Each side of a tree grapple's housing ends in a pod that meets branches first as the grapple is lowered. Design its cover, the same for both sides, 80 a year.

x runs outward from the housing's middle, y along the cover, z up from the jaw pivot. Two main plates, at y = ±118 to ±133, support it with their edges: level at z = 451 out to x = 166, down at 45 degrees from (169, 450) to (217, 402), then vertical at x = 218 from z = 399 down, with short bevels between. Each has an M6 thread in its side at z = 325, 19 mm deep. An ear plate's face at x = 123 ends the top. On one side a battery stands behind the cover, from z = 234 up and out to x = 209.5, and a shelf lip at x = 217.5 reaches up to z = 247. On the other side hoses leave downward, so the pod stays open below.

Branches strike here first, and between the main plates the sheet spans 236 mm without support. I use 5 mm S235: it is (5/3)³ = 4.6 times as stiff as 3 mm sheet and still bends on an ordinary brake.

The cover follows the plates' edges with two 45 degree bends, so a falling branch slides off the slope. Its inside bend radius is 5 mm. It starts 0.5 mm from the ear plate and ends at z = 234, level with the battery's foot. There it overlaps the shelf lip by 13 mm, so on that side a blow low down is backed before it reaches the battery.

It is 278 mm wide and stands 6 mm past each main plate. Two M6 screws hold it, in upright slots 8.6 by 6.6 mm that make up for small errors in the bends. The lower corners are rounded to 3 mm.

CAD program (build123d, mm):

```python
"""Pod cover."""

from build123d import *

PLATE = 15  # thickness of the main plates and the ear plates
POD_T = 5
CLEAR = {4: 4.5, 6: 6.6, 8: 9, 10: 11, 12: 13.5}  # clearance holes
MAIN_Y = 118  # inner faces
MAIN_X = 218
MAIN_TOP = 451
POD_SLOPE = 50  # the pods' tops slope at 45 degrees over this height
EAR_X = 108
POD_Y, POD_BOTTOM, POD_SCREW_Z, POD_CORNER = 139, 234, 325, 3
POD_SLOT = (8.6, CLEAR[6])  # under the screw heads


def rounded(corners, plane=Plane.XY):
    """A polygon through (x, y) or (x, y, corner radius)."""
    with BuildSketch(plane) as sketch:
        Polygon(*[c[:2] for c in corners], align=None)
        for x, y, r in [c for c in corners if len(c) == 3]:
            fillet(sketch.vertices().sort_by_distance((x, y, 0))[0], r)
    return sketch.sketch


def bent_strip(points, thickness, radius):
    """Section of a bent sheet that lies to the left of the line through the points; radius is the inside one."""
    ways = [(Vector(b) - Vector(a)).normalized() for a, b in zip(points, points[1:])]
    lefts = [Vector(-w.Y, w.X) for w in ways]
    near, far = [points[0]], [tuple(Vector(points[0]) + lefts[0] * thickness)[:2]]
    for point, a, b in zip(points[1:], lefts, lefts[1:]):
        turns_left = a.cross(b).Z > 0
        near.append((*point, radius + thickness * turns_left))
        far.append((*tuple(Vector(point) + (a + b) * (thickness / (1 + a.dot(b))))[:2], radius + thickness * (not turns_left)))
    return [*near, points[-1], tuple(Vector(points[-1]) + lefts[-1] * thickness)[:2], *reversed(far)]


POD_LINE = ((EAR_X + PLATE + 0.5, MAIN_TOP), (MAIN_X - POD_SLOPE + 1, MAIN_TOP), (MAIN_X, MAIN_TOP - POD_SLOPE + 1), (MAIN_X, POD_BOTTOM))  # inner face

with BuildPart() as pod:
    extrude(rounded(bent_strip(POD_LINE, POD_T, POD_T), Plane.XZ), amount=POD_Y, both=True)
    fillet(pod.edges().filter_by(Axis.X).group_by(Axis.Z)[0], POD_CORNER)
    with BuildSketch(Plane.YZ.offset(MAIN_X)):
        with Locations((0, POD_SCREW_Z)), GridLocations(2 * MAIN_Y + PLATE, 0, 2, 1):
            SlotOverall(*POD_SLOT, rotation=90)
    extrude(amount=POD_T, mode=Mode.SUBTRACT)

result = pod.part
```
